This beam of a portable milling machine overhangs a saddle and guides the milling head along its front.

Datum: middle of the front face; x toward the feed end, y down, z forward.

- Two rails 34 wide at y ±86, z 0; M8 screws from x 708 to -692 every 100, and at -735. They also take side load.
- Screw supports 100 wide at both ends, on z -12: M8 at 13 and 43 from the end, y ±39; 6 mm dowels at 28.
- Between them a bracket 100 wide runs down to z -10.5.
- Stop posts: 16 mm spigots, 24 long, at x -681 and -141, y -44.
- Saddle at y 108: M16 bolts from above at x 43, 253, 443, z -38; 12 mm dowels at x 68 and 408, z -74.
- A plate 1,500 x 216 x 30 closes the back: M10 every 86, y ±90.5.
- Two M16 lifting eyes on top.
- Cut: 2 kN horizontally at x -690, y 426.
- 65 kg at most; 20 a year.

The cut twists the beam with 2 kN x 0.426 m = 850 N m, so I want a closed box, light enough to overhang. I mill it from 6061-T6 plate: roughed, rested so that it can move, then finished with rail seats and sole from one zero.

The beam is 96 mm deep. Five pockets, 44 deep, open toward the back plate, which closes them. Walls of 35 mm above and below give the M10 screws and the eyes their thread, and 30 mm ribs part the pockets. Solid, the beam would weigh 78 kg; pocketed and drilled it is about 54.

In front, a channel 126 wide and 12 deep seats the screw supports and leaves 1.5 mm under the moving bracket. Lips 6 mm high beside it are the shoulders for the rails, so side load doesn't rest on screw friction. The saddle bolts pass through the solid part ahead of the pockets. Their hole pattern is symmetric about the middle, ten holes in all.

CAD program (FreeCAD, mm):

```python
"""Arm."""

import math
import FreeCAD as App
import Part
from FreeCAD import Vector

PY = Vector(0, 1, 0)
NY = Vector(0, -1, 0)
PZ = Vector(0, 0, 1)
NZ = Vector(0, 0, -1)
BOTH = (-1, 1)
METRIC = {4: (0.7, 3.3, 4.5, 8), 5: (0.8, 4.2, 5.5, 9), 6: (1, 5, 6.6, 11), 8: (1.25, 6.8, 9, 14),
          10: (1.5, 8.5, 11, 18), 12: (1.75, 10.2, 13.5, 20), 16: (2, 14, 17.5, 28)}


class Size:
    """A hole of d by depth; its first part, the thread, reamed seat or counterbore, is wide by wide_depth."""

    def __init__(self, d, depth, wide=0, wide_depth=0):
        self.d = d
        self.depth = depth
        self.wide = wide
        self.wide_depth = wide_depth


class Holes:
    """Holes of one size in a face that looks along out."""

    def __init__(self, name, size, out, points):
        self.name = name
        self.size = size
        self.out = out
        self.points = points


def tapped(m, depth, through=False):
    pitch, core = METRIC[m][:2]
    return Size(core, depth if through else math.ceil(depth + 2.4 * pitch), m, depth)


def clearance(m, depth, sunk=0):
    return Size(METRIC[m][2], depth, METRIC[m][3] if sunk else 0, sunk)


def reamed(d, depth, through=False, deeper=1):
    return Size(round(d - 0.2, 1), depth if through else depth + deeper, d, depth)


def mirrored(half):
    """An outline from its right half."""
    return half + [(-a, b) for a, b in reversed(half)]


Y_TRAVEL = 400
RAIL_W = 34
RAIL_PITCH = 100
BLOCK_H = 48
LIP_H = 6
AXIS_H = 36  # floor to screw
SLIDE_H = 24  # screw to the underside of saddle or carriage
SUPPORT_L = 56
SUPPORT_BOLTS = [(-SUPPORT_L / 2 + a * 15, b * 39) for a in BOTH for b in BOTH]
THRUST_PIN_D, THRUST_PIN_IN = 6, 12  # hardened dowels carry the screw's thrust at supports and brackets
SUPPORT_DOWELS = [(-SUPPORT_L / 2, y) for _, y in SUPPORT_BOLTS[:2]]
THRUST_PIN_HOLE = THRUST_PIN_D - 0.02  # they are pressed into bed, arm and bracket, and slide in the other piece
THRUST_PIN_SEAT = reamed(THRUST_PIN_HOLE, THRUST_PIN_IN, deeper=0)
Y_NUT_BRACKET_L = 40
STOP_L = 40
POST_FLAT = 10
POST_SPIGOT = 16
POST_IN = 24
POST_SEAT = reamed(POST_SPIGOT, POST_IN + 1, deeper=0)
STOP_REACH = STOP_L + POST_FLAT
POCKET_R = 15
ARM_L = 1500
ARM_H = 216
ARM_T = 96
ARM_Y = -238
Y_RAILS = 172
CHANNEL_W, CHANNEL_DEPTH = 126, AXIS_H + SLIDE_H - BLOCK_H
Y_RAIL_FIRST, Y_RAIL_LAST = ARM_L / 2 - 42, 15 - ARM_L / 2  # a last screw at the very end of the arm, under the outer blocks
Y_RAIL_HOLES = [Y_RAIL_FIRST - k * RAIL_PITCH for k in range(15)] + [Y_RAIL_LAST]
ARM_BOLT_XS = [s * x for x in (43, 253, 443, 584, 725) for s in BOTH]
ARM_BOLT_IN, ARM_BOLT_SUNK = 38, 18
ARM_DOWEL_YS, ARM_DOWEL_IN = (-170, 170), 74
ARM_EYE_X = 525
ARM_EYE_IN = 70
ARM_BAY, ARM_RIB, ARM_WALL, ARM_POCKET_DEPTH = 294, 30, 35, 44  # pockets behind the back plate
ARM_POCKETS = [((k - 0.5) * ARM_BAY + ARM_RIB / 2, (k + 0.5) * ARM_BAY - ARM_RIB / 2) for k in range(-2, 3)]
BACK_PITCH = 86  # the screws clamp beam and back plate into one box, which takes the twist of the cut
BACK_BOLTS = [((k + 0.5) * BACK_PITCH, s * (ARM_H - ARM_WALL) / 2) for k in range(-9, 9) for s in BOTH]
HEAD_Y = -928
Y_NUT_AT = 100
Y_STOP_SIDE = -44
Y_LEAST = -1  # the carriage stands just off its outer stop
Y_POSTS = [HEAD_Y - ARM_Y + Y_NUT_AT + Y_LEAST + x for x in (-Y_NUT_BRACKET_L - STOP_REACH, Y_TRAVEL + STOP_REACH)]
ARM_FRONT_HOLES = [Holes("rail screws", tapped(8, 15), PZ, [(x, s * Y_RAILS / 2, 0) for s in BOTH for x in Y_RAIL_HOLES]),
                   Holes("support screws", tapped(8, 15), PZ, [(s * (ARM_L / 2 + x), y, -CHANNEL_DEPTH) for s in BOTH for x, y in SUPPORT_BOLTS]),
                   Holes("support dowels", THRUST_PIN_SEAT, PZ, [(s * (ARM_L / 2 + x), y, -CHANNEL_DEPTH) for s in BOTH for x, y in SUPPORT_DOWELS]),
                   Holes("stop posts", POST_SEAT, PZ, [(x, Y_STOP_SIDE, -CHANNEL_DEPTH) for x in Y_POSTS])]
ARM_BACK_HOLES = Holes("back plate screws", tapped(10, 19), NZ, [(x, y, -ARM_T) for x, y in BACK_BOLTS])
ARM_BOLT_HOLES = Holes("saddle bolts", clearance(16, ARM_H, ARM_BOLT_SUNK), NY, [(x, -ARM_H / 2, -ARM_BOLT_IN) for x in ARM_BOLT_XS])
ARM_EYE_HOLES = Holes("lifting eyes", tapped(16, ARM_WALL, True), NY, [(s * ARM_EYE_X, -ARM_H / 2, -ARM_EYE_IN) for s in BOTH])
ARM_DOWEL_HOLES = Holes("saddle dowels", reamed(12, 21, deeper=0), PY, [(y - ARM_Y, ARM_H / 2, -ARM_DOWEL_IN) for y in ARM_DOWEL_YS])


def drill(part, *patterns):
    """Cuts patterns of holes out of the part."""
    for holes in patterns:
        size = holes.size
        inward = holes.out * -1
        tools = []
        for p in holes.points:
            if size.wide:
                tools.append(Part.makeCylinder(size.wide / 2, size.wide_depth, Vector(*p), inward))
            if size.wide_depth < size.depth:
                tools.append(Part.makeCylinder(size.d / 2, size.depth, Vector(*p), inward))
        part = part.cut(tools)
    return part


lip = (Y_RAILS - RAIL_W) / 2
shape = mirrored([(ARM_H / 2, -ARM_T), (ARM_H / 2, 0), (lip, 0), (lip, LIP_H), (CHANNEL_W / 2, LIP_H), (CHANNEL_W / 2, -CHANNEL_DEPTH)])
points = [Vector(-ARM_L / 2, y, z) for y, z in shape]
arm = Part.Face(Part.makePolygon(points + points[:1])).extrude(Vector(ARM_L, 0, 0))

pockets = []
for a, b in ARM_POCKETS:
    pocket = Part.makeBox(b - a, ARM_H - 2 * ARM_WALL, ARM_POCKET_DEPTH, Vector(a, ARM_WALL - ARM_H / 2, -ARM_T))
    corners = [e for e in pocket.Edges if abs(e.Length - ARM_POCKET_DEPTH) < 1e-6]
    pockets.append(pocket.makeFillet(POCKET_R, corners))
arm = arm.cut(pockets)

arm = drill(arm, *ARM_FRONT_HOLES, ARM_BACK_HOLES, ARM_BOLT_HOLES, ARM_EYE_HOLES, ARM_DOWEL_HOLES)

result = arm.removeSplitter()
Part.show(result)
```
